This worm drives one digit of a robot gripper and must hold it without power. It stands upright. z is measured along its axis from the height of the wheel's axis, 21 mm away.

- Wheel: bronze, module 1, 30 teeth, 20° pressure angle, 8.4 mm wide; 30 turns to one.
- Top: bush of 4 mm bore, z 4.5 to 8.5, in a hole that ends at z 9. The housing's bore round the thread is 14.4 mm.
- Spur gear, 5 mm bore, z −19.5 to −10.5, with an M2.5 set screw at z −12.8. It stands on a ball bearing of 5 mm bore that reaches down to −23.5.
- Thrust bearing, 5 mm bore, z −28.5 to −24.5, with an M5 lock nut 6.2 mm high under it.
- A 2.5 mm hexagon key must turn the worm from below. There is room down to z −36.5.

Gripping pulls it upward with 533 N. The gear brings 0.32 N m at most. Make 600 a year.

Holding without power fixes the thread: one start on a 12 mm pitch diameter has a lead angle of 4.8°, which locks at friction above about 0.08. A hard, smooth thread also spares the bronze wheel. I turn the worm from 16MnCr5, then case-harden and grind it. The M5 thread and the key's socket are masked before carburising: the wall between them is only 0.5 mm, and would harden through and turn brittle.

The thread is 14 mm across, 0.2 mm clear of its bore, and runs from z −5 to 4 with 1 mm chamfers at its ends. The neck below is 8 mm thick. Its shoulder at z −10.5 rests on the spur gear. The journals are 4.99 mm for the ball bearing and 3.97 mm for the bush.

The lower end takes an M5 thread. The grip's pull puts 533 / 14.2 = 38 MPa on it. A flat 0.5 mm deep takes the set screw. The tail ends at z −35.5, with a hexagon socket 3.5 mm deep; a round bore runs 1 mm deeper, as relief for the broach.

CAD program (build123d, mm):

```python
"""Worm."""

import math
from build123d import *

LEAD_IN = 0.3
RUNNING, SLIP, LOOSE = 0.03, 0.05, 0.1  # play of the upper journal in its bush and of the key in its socket; what the broach's relief bore measures over the key's width across flats
MAIN_SEAM = 62.5
SILL = 67.5
PIVOT_Z = 87
MODULE, PRESSURE_ANGLE, BACKLASH = 1, 20, 0.025
WORM_D, WORM_FROM, WORM_TO, WORM_NECK, WORM_EDGE, WORM_FILLET, NECK_FILLET = 12, -5, 4, 8, 1, 0.4, 0.5
WORM_LEAD = math.pi * MODULE
WORM_ROOT_WIDTH = WORM_LEAD / 2 + BACKLASH - 2.5 * MODULE * math.tan(math.radians(PRESSURE_ANGLE))
GEAR_HEIGHT = 9
GEAR_BORE = 5
GEAR_SCREW_Z = 6.7
SHAFT_FLAT = 0.5
LOWER_BEARING, THRUST_BEARING, WORM_BUSH = (5, 11, 4), (5, 12, 4), (4, 5.5, 4)
BEARING_SLIDE = 0.01
WORM_BUSH_FROM = 4.5
WORM_NUT = 5
WORM_TAIL = 7
RELEASE_KEY = 2.5
RELEASE_DEPTH = 3.5
SEAT_BOTTOM = SILL - PIVOT_Z
WORM_GEAR_Z, THRUST_Z = SEAT_BOTTOM, MAIN_SEAM - PIVOT_Z
WORM_NUT_Z = THRUST_Z - THRUST_BEARING[2]
WORM_BOTTOM, WORM_TOP = WORM_NUT_Z - WORM_TAIL, WORM_BUSH_FROM + WORM_BUSH[2]
HANGING = (Align.CENTER, Align.CENTER, Align.MAX)


def rounded(*corners):
    """An outline through corners (x, y) or (x, y, radius)."""
    with BuildSketch() as outline:
        Polygon(*[corner[:2] for corner in corners], align=None)
        for x, y, *radius in corners:
            if radius:
                fillet(outline.vertices().sort_by_distance((x, y, 0))[0], radius[0])
    return outline.sketch


def mouths(spots, z, way=1):
    """Mouths of upright holes, on a face that looks up (1) or down (-1)."""
    return [Plane(origin=(x, y, z), z_dir=(0, 0, way)) for x, y in spots]


def bore(places, diameter, depth, lead=0):
    """Holes in the piece that is being built, with a 45 degree lead-in."""
    with Locations(*places):
        Cylinder(diameter / 2, depth, align=HANGING, mode=Mode.SUBTRACT)
        if lead:
            Cone(diameter / 2, diameter / 2 + lead, lead, align=HANGING, mode=Mode.SUBTRACT)


WORM_SHOULDER, WORM_FLAT_Z, WORM_FLAT_LENGTH = WORM_GEAR_Z + GEAR_HEIGHT, WORM_GEAR_Z + GEAR_SCREW_Z, 3.5
LOWER_JOURNAL, UPPER_JOURNAL, WORM_THREAD_TO = LOWER_BEARING[0] - BEARING_SLIDE, WORM_BUSH[0] - RUNNING, WORM_NUT_Z + 0.6
WORM_CREST = WORM_D / 2 + MODULE
WORM_PROFILE = [(WORM_NUT / 2 - 0.5, WORM_BOTTOM), (WORM_NUT / 2, WORM_BOTTOM + 0.5), (WORM_NUT / 2, WORM_THREAD_TO), (LOWER_JOURNAL / 2, WORM_THREAD_TO),
                (LOWER_JOURNAL / 2, WORM_SHOULDER, WORM_FILLET), (WORM_NECK / 2, WORM_SHOULDER), (WORM_NECK / 2, WORM_FROM, NECK_FILLET), (WORM_CREST - WORM_EDGE, WORM_FROM),
                (WORM_CREST, WORM_FROM + WORM_EDGE), (WORM_CREST, WORM_TO - WORM_EDGE), (WORM_CREST - WORM_EDGE, WORM_TO), (UPPER_JOURNAL / 2, WORM_TO, WORM_FILLET),
                (UPPER_JOURNAL / 2, WORM_TOP - LEAD_IN), (UPPER_JOURNAL / 2 - LEAD_IN, WORM_TOP)]


def key_socket(top, key, depth):
    """The hexagon socket of the piece that is being built."""
    with BuildSketch(Plane.XY.offset(top), mode=Mode.PRIVATE) as socket:
        RegularPolygon(key / 2, 6, major_radius=False)
    extrude(socket.sketch, amount=-depth, mode=Mode.SUBTRACT)


root, crest = WORM_D / 2 - 1.25 * MODULE, WORM_D / 2 + 1.25 * MODULE
flare = (crest - root) * math.tan(math.radians(PRESSURE_ANGLE))
with BuildPart() as groove:  # one turn, right-handed
    with BuildLine() as path:
        Helix(WORM_LEAD, WORM_LEAD, WORM_D / 2)
    with BuildSketch(Plane.XZ):
        Polygon((root, -WORM_ROOT_WIDTH / 2), (crest, -WORM_ROOT_WIDTH / 2 - flare), (crest, WORM_ROOT_WIDTH / 2 + flare), (root, WORM_ROOT_WIDTH / 2), align=None)
    sweep(path=path.line, is_frenet=True)
with BuildPart() as worm:
    with BuildSketch(Plane.XZ.rotated((0, 0, 90))):
        add(rounded((0, WORM_BOTTOM), *WORM_PROFILE, (0, WORM_TOP)))
    revolve(axis=Axis.Z)
    for turn in range(-2, 2):
        with Locations((0, 0, turn * WORM_LEAD)):
            add(groove.part, mode=Mode.SUBTRACT)
    with Locations((GEAR_BORE - SHAFT_FLAT, 0, WORM_FLAT_Z)):
        Box(GEAR_BORE, GEAR_BORE, WORM_FLAT_LENGTH, mode=Mode.SUBTRACT)
    key_socket(WORM_BOTTOM + RELEASE_DEPTH, RELEASE_KEY + SLIP, RELEASE_DEPTH)
    bore(mouths([(0, 0)], WORM_BOTTOM, -1), RELEASE_KEY + LOOSE, RELEASE_DEPTH + 1)

result = worm.part
```
